- Holds a servo beside a drive housing and tensions the short belt between them. 600 a year.
- Datum: drive shaft axis (0, 0) on the housing's face; the motor lies toward minus.
- Housing: M5 threads at (-32, ±33) and (29, ±31). A round bearing retainer, 53 in diameter, stands out at (0, 0).
- Motor: centre at (-86.1, 0), pilot 50, four 5.5 holes on a 70 circle. Adjustment ±2.5 along the first axis.
- A motor sleeve has M4 threads at ±33 both ways from the motor's centre.
- Three cover posts with M4 studs: (-118.5, 0), (-44.5, ±31).
- The large pulley's rim turns 7 in front of the housing's face.
- Belt pull 219 N, 15.5 in front of the motor's flange.
- Cover inside: -125.8 to 40.8, 77.6 high.

The plate is a plain rectangle with slots and a large opening, all flat: laser work. Steel S235 is stiff and takes threads in little thickness. The pilot bore, 50.02, is cut afterwards, because it sets the motor's place, and the threads are tapped with it.

Six millimetres is what fits: it leaves 1 to the turning rim and leaves threads six millimetres long for the M5 motor screws and the M4 posts. The belt tilts the motor with 219 × 15.5 = 3.4 N m. Even if all of that passed through the two 10.5 mm strips beside the opening, it would be 27 MPa.

Four slots, 5.5 wide with 5 of travel, give the ±2.5. The opening is 55 wide with the same travel and so clears the retainer by 1 at either end. The outline, 165 x 76, fits inside the cover. Zinc plating keeps off rust.

The part in CadQuery (millimetres):

```python
"""Motor plate."""

import cadquery as cq

PORT = 33
POSTS = [(-118.5, 0), (-44.5, 31), (-44.5, -31)]
MOTOR_PILOT_D = 50
MOTOR_PCD = 70
PLATE_T, PLATE_H, PLATE_ENDS, PLATE_TRAVEL, PLATE_OPENING = 6, 76, (-125, 40), 5, 55
PLATE_SLOTS = [(x, side * y) for x, y in ((-32, 33), (29, 31)) for side in (-1, 1)]  # the bolts' heads stand outside the belt
SHAFTS_APART = 86.1
THREADS = {3: (0.5, 3.4, 6.5), 4: (0.7, 4.5, 8), 5: (0.8, 5.5, 10), 6: (1, 6.6, 11)}
MOUTH = 0.3

PLATE_PILOT_D = MOTOR_PILOT_D + 0.02

plate = (
    cq.Workplane("XY", origin=(PLATE_ENDS[0], 0, 0))
    .box(PLATE_ENDS[1] - PLATE_ENDS[0], PLATE_H, PLATE_T, centered=(False, True, False))
    .edges("|Z")
    .fillet(3)
)

# belt opening and the slots for the plate's bolts
plate = (
    plate.faces(">Z")
    .workplane(origin=(0, 0, PLATE_T))
    .slot2D(PLATE_TRAVEL + PLATE_OPENING, PLATE_OPENING)
    .cutThruAll()
    .faces(">Z")
    .workplane(origin=(0, 0, PLATE_T))
    .pushPoints(PLATE_SLOTS)
    .slot2D(PLATE_TRAVEL + THREADS[5][1], THREADS[5][1])
    .cutThruAll()
)

# motor pilot, motor screws
plate = (
    plate.faces(">Z")
    .workplane(origin=(-SHAFTS_APART, 0, PLATE_T))
    .hole(PLATE_PILOT_D)
    .faces(">Z")
    .workplane(origin=(-SHAFTS_APART, 0, PLATE_T))
    .polarArray(MOTOR_PCD / 2, 45, 360, 4)
    .cskHole(5, 5 + 2 * MOUTH, 90)
)

# cover posts
plate = (
    plate.faces(">Z")
    .workplane(origin=(0, 0, PLATE_T))
    .pushPoints(POSTS)
    .cskHole(4, 4 + 2 * MOUTH, 90)
)

# sleeve screws
plate = (
    plate.faces(">Z")
    .workplane(origin=(-SHAFTS_APART, 0, PLATE_T))
    .rarray(2 * PORT, 2 * PORT, 2, 2)
    .hole(THREADS[4][1])
)

result = plate
```
